The hinged cover of a robot vacuum cleaner's dust bin needs a gasket against 2.2 kPa of suction and fine dust, 100,000 a year. Measured inward from the cover's edge, a rectangle of 164 x 100 mm with 14.4 mm corners, the cover has a groove 1 mm deep from 0.9 to 4.3 mm, and the bin's rim carries a bead 1.2 mm wide from 2 to 3.2 mm, whose top stops 2.2 mm short of the groove's floor. Two light plastic catches on one edge hold the cover shut, so the gasket may push back with no more than about 10 N, and it must recover after months closed.

What limits this seal is its push on the catches. I use soft foam, 3 mm thick, so the bead squeezes it by 0.8 mm, about a quarter. At that squeeze it presses with 10 kPa. The bead runs for some 490 mm and is 1.2 mm wide, which makes 490 x 1.2 x 0.01 = 6 N. A flat rim pressing the full 3 mm width would give 15 N.

The ring is 3 mm wide and follows the cover's edge 1.1 mm inside it. That leaves 0.2 mm to either side of the groove, which keeps the narrow strip straight while it is stuck in, and puts the bead in its middle.

Die-cut in one piece, 161.8 x 97.8 mm outside, it has no joint at the corners where dust could get through.

CAD program (build123d, mm):

```python
"""Cover gasket, the way up it lies in the closed cover: the bead presses on z = 0, and z = 3 is stuck to the groove's floor.
The cover's edge, from which the brief measures, lies at x = -82 and 82, y = -32 and 68."""

import math
from build123d import *

ADD = Mode.ADD
CUT = Mode.SUBTRACT
DRAFT = 0.6  # degrees, where a call gives no other; the gasket has none
BIN_W = 80
BIN_Y = (-30, 66)
BIN_Z = (17, 70)
BIN_CORNER = 12.4
BIN_LEAN = 5
BIN_FLANGE = 2
SEAL_T = 3
SEAL_W = 3
COVER_SEAL_INSET = 1.1


def rect(x0, x1, y0, y1, r=0.0, turn=0.0):
    with BuildSketch() as s:
        with Locations(Rot(0, 0, turn) * Pos((x0 + x1) / 2, (y0 + y1) / 2)):
            RectangleRounded(abs(x1 - x0), abs(y1 - y0), r) if r else Rectangle(abs(x1 - x0), abs(y1 - y0))
    return s.sketch


def draw(sketches, z0, z1, mode=ADD, draft=DRAFT, on=Plane.XY):
    """Extrudes from z0 to z1, narrowing by the draft."""
    way = on.z_dir * (z1 - z0)
    faces = [f for s in (sketches if isinstance(sketches, list) else [sketches]) for f in (on.location * Pos(0, 0, z0) * s).faces()]
    extrude([f if f.normal_at().dot(way) > 0 else -f for f in faces], amount=abs(z1 - z0), taper=draft, mode=mode)


def cut(sketches, z0, z1, on=Plane.XY):
    draw(sketches, z0, z1, CUT, 0, on)


LEAN = math.tan(math.radians(BIN_LEAN))


def bin_plan(z, grow=0.0):
    """The bin's outside at height z."""
    down = BIN_Z[1] - z
    w = BIN_W + grow - down * math.tan(math.radians(1))
    return Pos(0, 0, z) * rect(-w, w, BIN_Y[0] - grow + down * LEAN, BIN_Y[1] + grow - down * LEAN, BIN_CORNER + grow)


def flange_plan(inset):
    return Pos(0, 0, -BIN_Z[1]) * bin_plan(BIN_Z[1], BIN_FLANGE - inset)


sketch = flange_plan(COVER_SEAL_INSET)
thick = SEAL_T
less = flange_plan(COVER_SEAL_INSET + SEAL_W)

with BuildPart() as p:
    draw(sketch, 0, thick, draft=0)
    if less:
        cut(less, 0, thick)

result = p.part
```
